- The tail of a floor-sliding robot. It carries the servo that swings it and the pedestal for the electronics.
- Datum: the tail axis at floor level, distances measured rearward. The tip must lie at 168 mm.
- Servo bracket, underside 7 mm up: pilot holes for 2.9 × 9.5 mm screws at 41.6 mm, 12 mm each side; M2 nuts above 36 mm, 8 mm each side; a 21.4 mm wide opening runs forward from 32.5 mm.
- Pedestal, underside 5 mm up: pilot holes on the centreline at 67 and 118 mm; keyway 14.4 × 4.4 mm, 1.6 deep, at 104 mm.
- The trunk lies ahead at the same level, 36 mm wide and rounded at 18 mm about the datum. The tail swings 120° each way past it.
- Stall torque 1.5 N·m, or 9 N sideways at the tip.
- Dry indoor floor; three needed a year.

The swing decides the front end. With a 36 mm wide plate and an 18 mm round nose, the nose must start more than 23.6 mm behind the axis or it strikes the trunk at 120°. I start it at 25 mm, which leaves 1.2 mm.

The plate is 5 mm of PLA, printed on its sliding face with the strands running along the tail. Sideways it is 36 mm deep, so 9 N at the tip hardly loads it. The rear corners are rounded at 9 mm.

A 2 mm pad lifts the bracket's seat to 7 mm, and a tongue 21 mm wide fits its opening with 0.2 mm a side. A 14 × 4 mm key, 1.2 mm high, stops the pedestal from turning on its screws. All six screws enter from below, with their heads sunk at least 0.5 mm so that they never scrape the floor.

The model, in OpenSCAD:

```openscad
// Tail plate.

$fn = 128;

TAIL_LENGTH = 168;
END_HOLES = [[-36, -8], [-36, 8]];
HORN_OUT = 5;
FIT = 0.2;
LEAD_IN = 0.3;
BED_EDGE = 0.4;
M2_HOLE = 2.3;
M2_BORE = 4.4;
M2_SUNK = 2.6;
TAPPING_HOLE = 3.3;
TAPPING_BORE = 6;
TAPPING_SUNK = 3;
WIDTH = 36;
PLATE = 5;
END_CORNER = 9;
TAIL_SETBACK = 25;  // from the tail axis back to the tail plate, which clears the trunk by 1.2 at full swing
FLANGE_Z = PLATE + HORN_OUT;
BRACKET_BACK = 44.5;
BRACKET_WALL = 5.8;
ARM = 3;
WINDOW_BACK = 32.5;
WINDOW_WIDTH = 21.4;
SEAT_Z = FLANGE_Z - ARM;
SEAT_WIDTH = 34;
TONGUE_LENGTH = 3;
TONGUE_HEIGHT = 1.2;
TONGUE_CORNER = 1;
WALL_SCREWS = [for (side = [-1, 1]) [BRACKET_WALL / 2 - BRACKET_BACK, side * 12]];
WALL_SUNK = 3.6;  // leaves their screws two diameters of thread
FOOT_SCREWS = [[-37, 0], [14, 0]];
KEY_LENGTH = 14;
KEY_WIDTH = 4;
KEY_HEIGHT = 1.2;
PEDESTAL_X = -104;
EPS = 0.01;

// Screw holes whose heads lie above the sliding face, each on a whole flat seat
module sink_from_below(places, bore, sunk, hole) {
    for (p = places)
        translate([p[0], p[1], -EPS]) {
            cylinder(d = bore, h = sunk + EPS);
            cylinder(d = hole, h = 2 * PLATE + EPS);
        }
}

// A low rib with a lead-in, which locates and clocks the piece above it
module rib(corners, r, z, height) {
    hull()
        for (c = corners)
            translate([c[0], c[1], z - EPS]) {
                cylinder(r = r, h = height - LEAD_IN + EPS);
                cylinder(r = r - LEAD_IN, h = height + EPS);
            }
}

module key() {
    reach = (KEY_LENGTH - KEY_WIDTH) / 2;
    rib([for (side = [-1, 1]) [PEDESTAL_X + side * reach, 0]],
        KEY_WIDTH / 2, PLATE, KEY_HEIGHT);
}

// A disc with its bottom edge chamfered
module plate_corner(r) {
    cylinder(r = r - BED_EDGE, h = PLATE);
    translate([0, 0, BED_EDGE])
        cylinder(r = r, h = PLATE - BED_EDGE);
}

// A flat link, half round at the end that faces the tail axis.
module flat_link() {
    hull() {
        translate([-TAIL_SETBACK - WIDTH / 2, 0, 0])
            plate_corner(WIDTH / 2);
        for (side = [-1, 1])
            translate([END_CORNER - TAIL_LENGTH, side * (WIDTH / 2 - END_CORNER), 0])
                plate_corner(END_CORNER);
    }
}

// The pad under a servo bracket, with a tongue for the bracket's window.
module bracket_seat() {
    translate([0, 0, PLATE - EPS])
        linear_extrude(SEAT_Z - PLATE + EPS)
            intersection() {
                translate([-TAIL_SETBACK - WIDTH / 2, 0])
                    circle(d = SEAT_WIDTH);
                translate([-BRACKET_BACK, -WIDTH / 2])
                    square(WIDTH);
            }

    tongue_back = FIT - WINDOW_BACK;
    tongue_side = WINDOW_WIDTH / 2 - FIT - TONGUE_CORNER;
    rib([for (x = [tongue_back + TONGUE_CORNER, tongue_back + TONGUE_LENGTH - TONGUE_CORNER],
              side = [-1, 1])
            [x, side * tongue_side]],
        TONGUE_CORNER, SEAT_Z, TONGUE_HEIGHT);
}

difference() {
    union() {
        flat_link();
        bracket_seat();
        key();
    }
    sink_from_below(WALL_SCREWS, TAPPING_BORE, WALL_SUNK, TAPPING_HOLE);
    sink_from_below(END_HOLES, M2_BORE, M2_SUNK, M2_HOLE);
    sink_from_below([for (p = FOOT_SCREWS) [PEDESTAL_X - p[0], p[1]]],
                    TAPPING_BORE, TAPPING_SUNK, TAPPING_HOLE);
}
```
